Please design the arm that runs from a wheel upright to the rear of a paddock stand. Measure back from the wheel axle and out from the stand's middle plane.

- Upright: two flat cheeks, 40.4 mm apart, centred 218 mm out and reaching back to 178 mm. M6 bolts cross them at axle height, 66.5, 115 and 163.5 mm back.
- The 90 mm wheel turns between the same cheeks.
- Each bolt runs in a 12 mm crush sleeve, 38 mm long, that stands on the arm's inboard wall and is welded into its outboard wall.
- Rear cross member: a box end, 80 mm long and 40 mm high with 2 mm walls, 79.4 mm out and from 490 to 570 mm back. A 4 mm bulkhead, notched for drainage, sits flush in its mouth, and the weld to the arm runs into it.
- The tyre needs the space up to 130 mm out, as far as 290 mm back.

The hand's share is 458 N, overload included, 636 mm back; add 70 N m of twist. It is used outdoors. 4,000 a year, half for each side.

The cheeks ask for a 40 mm box, and the cross member's 80 mm end face fixes the angle: a 40 mm box cut at 30° is 80 mm long there. So the arm runs straight, turns in by 30° and is mitred parallel to the stand's middle plane.

It starts 52 mm back, 7 mm clear of the wheel. The bend begins about 252 mm back, well clear of the bolt holes, and at 290 mm back the arm is still over 190 mm out, clear of the tyre. Its 140 mm radius is 3.5 times the depth, which suits draw bending of a 2 mm wall.

I use 6061-T4, because T6 would be likely to crack in the bend. At the end of the cheeks the load gives 458 × 458 mm = 210 N m, or about 60 MPa. The twist adds 70,000 / (2 × 1,440 × 2) = 12 MPa of shear, which makes about 63 MPa together, against 110 for T4.

The inboard wall has 7 mm holes. The outboard wall has 12.2 mm holes, countersunk to 14.6 mm for the sleeve's weld. All lie on the centre line, so one shape turned over serves both sides.

The model, in FreeCAD:

```python
"""Side arm. x counts outward from the centre line of its straight front, 218 mm out from the stand's middle plane; y counts back from the axle."""

import FreeCAD as App
import Part
from FreeCAD import Vector
from math import cos, radians, sin, tan

TRACK = 436
TUBE, TUBE_R = 40, 3
TUBE_WALL = 2
ARM_START = 52  # front end, inside the upright
KNEE_Y, KNEE_ANGLE, KNEE_R = 290, 30, 140
CROSS_Y, CROSS_W = 490, TUBE / sin(radians(KNEE_ANGLE))  # as wide as the arm's mitre is long
MITRE_X = TRACK / 2 - (CROSS_Y + CROSS_W / 2 - KNEE_Y) * tan(radians(KNEE_ANGLE))
KNEE_TANGENT = KNEE_R * tan(radians(KNEE_ANGLE / 2))
ARM_FRONT = KNEE_Y - KNEE_TANGENT - ARM_START
ARM_REAR = (CROSS_Y + CROSS_W / 2 - KNEE_Y) / cos(radians(KNEE_ANGLE)) - KNEE_TANGENT + TUBE / 2 / tan(radians(KNEE_ANGLE))
BOLT_FIRST = 66.5
BOLT_PITCH = 48.5
BOLT_YS = [BOLT_FIRST + i * BOLT_PITCH for i in range(3)]
SLEEVE_BORE = 7
SLEEVE_HOLE, SLEEVE_GROOVE = 12.2, 14.6  # in the outer wall, where the sleeve is welded and dressed flush


def knee_point(angle):
    a = radians(angle)
    return Vector(-KNEE_R * (1 - cos(a)), ARM_START + ARM_FRONT + KNEE_R * sin(a), 0)


front_end = Vector(0, ARM_START, 0)
knee_start, knee_mid, knee_end = [knee_point(a) for a in (0, KNEE_ANGLE / 2, KNEE_ANGLE)]
rear_dir = Vector(-sin(radians(KNEE_ANGLE)), cos(radians(KNEE_ANGLE)), 0)
path = Part.Wire([
    Part.LineSegment(front_end, knee_start).toShape(),
    Part.Arc(knee_start, knee_mid, knee_end).toShape(),
    Part.LineSegment(knee_end, knee_end + rear_dir * (ARM_REAR + 1)).toShape(),
])


def bent_bar(width, corner_r):
    c = width / 2 - corner_r
    corners = [(-c, -c), (c, -c), (c, c), (-c, c), (-c, -c)]
    square = Part.makePolygon([Vector(x, ARM_START, z) for x, z in corners])
    section = square.makeOffset2D(corner_r)  # rounds the corners
    return path.makePipeShell([section], True, False)


arm = bent_bar(TUBE, TUBE_R).cut(bent_bar(TUBE - 2 * TUBE_WALL, TUBE_R - TUBE_WALL))

# mitre at the rear end
mitre = Part.makeBox(
    2 * TUBE, 10 * TUBE, 2 * TUBE,
    Vector(MITRE_X - TRACK / 2 - 2 * TUBE, CROSS_Y - 5 * TUBE, -TUBE),
)
arm = arm.cut(mitre)

# bolt sleeves
inward = Vector(-1, 0, 0)
for y in BOLT_YS:
    p = Vector(TUBE / 2, y, 0)
    arm = arm.cut(Part.makeCylinder(SLEEVE_BORE / 2, TUBE, p, inward))
    arm = arm.cut(Part.makeCylinder(SLEEVE_HOLE / 2, TUBE_WALL, p, inward))
    groove_depth = (SLEEVE_GROOVE - SLEEVE_HOLE) / 2  # 90 degree groove
    arm = arm.cut(Part.makeCone(SLEEVE_GROOVE / 2, SLEEVE_HOLE / 2, groove_depth, p, inward))

result = arm.removeSplitter()
Part.show(result)
```
